- Feeds one leg actuator of an underwater robot with 0.08 A at 6 V, from a tether wire on the body to a terminal on a folding side panel.
- Datum: centre of the body's flat surface. x runs forward, y toward the panel.
- The wire is soldered at x = −5.6, y = 3.6, with a bead 1.4 mm across.
- The body's surface ends in a bend that starts at y = 9.5, with 1.8 mm radius. Beyond it, the solder land lies on the panel at x = −16.4, in its first 0.9 mm, and is 0.8 mm wide.
- The panel swings through up to 90° each time the robot changes attitude, some thousands of times.
- Other conductors: one along y = 6.4, 1.2 mm wide, ends at x = −15.2; one crosses at x = −1.8, also 1.2 mm wide.
- At the bend, an opening from x = −17.2 to −13.8 is shared with the first of these.
- A dowel 0.3 mm wide and 1 mm long stands at x = −15.5, y = 8.4.
- Surrounded by fresh water, with opposite poles nearby. 10 a year.

Bending life matters more here than current. I use rolled copper 0.022 mm thick, cut by laser and folded. Round the 1.8 mm radius it strains by 0.011 / 1.81 = 0.6%.

The path is an L. A bar 1.2 mm wide runs along y = 3.6 from x = −17.0 to −3.2, which runs under the wire's bead and stops 0.8 mm short of the crossing conductor. The bead overhangs the bar by 0.1 mm on each side, which still leaves 1.5 mm to the conductor along y = 6.4. At its rear end a tab of the same width turns toward the panel, passes 0.6 mm behind the end of the neighbouring conductor and 0.14 mm behind the dowel, follows the bend and ends 0.9 mm down the panel, over the solder land.

The length is about 23 mm, so the resistance is 1.7 × 10⁻⁵ × 23 / (1.2 × 0.022) = 0.015 ohm. At 0.08 A the loss is about 1 mV.

Clear flexible varnish covers both faces and the edges, except at the lands, because bare copper would dissolve toward the opposite pole. Once soldered, the lands are brushed over with it too.

CAD program (OpenSCAD, mm):

```openscad
// Short driver track. z = 0 lies 21.2 below the body's flat surface, and y runs away from the panel, which is on the -Y side.

$fn = 96;
eps = 0.01;

FOIL = 0.05;  // solid copper foil, glued down
TRACK_T = 0.022;  // rolled copper of the tracks that bend with a fold
SHEET = 0.2;  // polyester sheet of the body, under the track
STAND_H = 21;
LOWER_W = 19;
DECK_Z = STAND_H + SHEET;  // the body's flat surface
FOLD_R = 1.8;
// centre of the fold's arc
FOLD_Y = LOWER_W / 2;
FOLD_Z = DECK_Z - FOLD_R;
LAP_L = 0.9;
STRIP_T = 0.2;
JAW_T = 1.5;
PINCH = 0.01;
JAW_OFF = STRIP_T / 2 - PINCH + FOIL + JAW_T / 2;  // from the middle of the leg's actuator strip to the middle of its terminal
DRIVER_X = 15.5;
TRACK_W = 1.2;
TRACK_END_Z = FOLD_Z - LAP_L;
DRIVER_Y = 3.6;
REAR_END_X = -3.2;
END_JAW_X = DRIVER_X + JAW_OFF;

// Points of a quarter circle, from the top of the fold to its near side.
function fold_arc(r) = [for (a = [90 : 360 / $fn : 180]) r * [cos(a), sin(a)]];

function reversed(points) = [for (i = [len(points) - 1 : -1 : 0]) points[i]];

// A film that runs off the body, round the near fold and down to the height bottom.
module fold_section(radius, thickness, lap, bottom) {
    translate([-FOLD_Y, FOLD_Z])
        polygon(concat(
            [[lap, radius + thickness]],
            fold_arc(radius + thickness),
            [[-radius - thickness, bottom - FOLD_Z], [-radius, bottom - FOLD_Z]],
            reversed(fold_arc(radius)),
            [[lap, radius]]
        ));
}

// The track and its tabs, seen from above.
module track_outline(y, x0, x1, tabs, width) {
    translate([x0, -y - TRACK_W / 2])
        square([x1 - x0, TRACK_W]);
    for (x = tabs)
        translate([x - width / 2, -FOLD_Y - 2 * FOLD_R])
            square([width, FOLD_Y + 2 * FOLD_R - y]);
}

// A track along the body from x0 to x1, with a tab over the fold at each x of tabs.
module folded_track(y, x0, x1, tabs, width) {
    intersection() {
        translate([x0 - 1, 0, 0])
            rotate([90, 0, 90])
                linear_extrude(x1 - x0 + 2)
                    fold_section(FOLD_R, TRACK_T, FOLD_Y - y + TRACK_W, TRACK_END_Z);
        translate([0, 0, TRACK_END_Z - eps])
            linear_extrude(DECK_Z + TRACK_T - TRACK_END_Z + 2 * eps)
                track_outline(y, x0, x1, tabs, width);
    }
}

folded_track(DRIVER_Y, -END_JAW_X - TRACK_W / 2, REAR_END_X, [-END_JAW_X], TRACK_W);
```
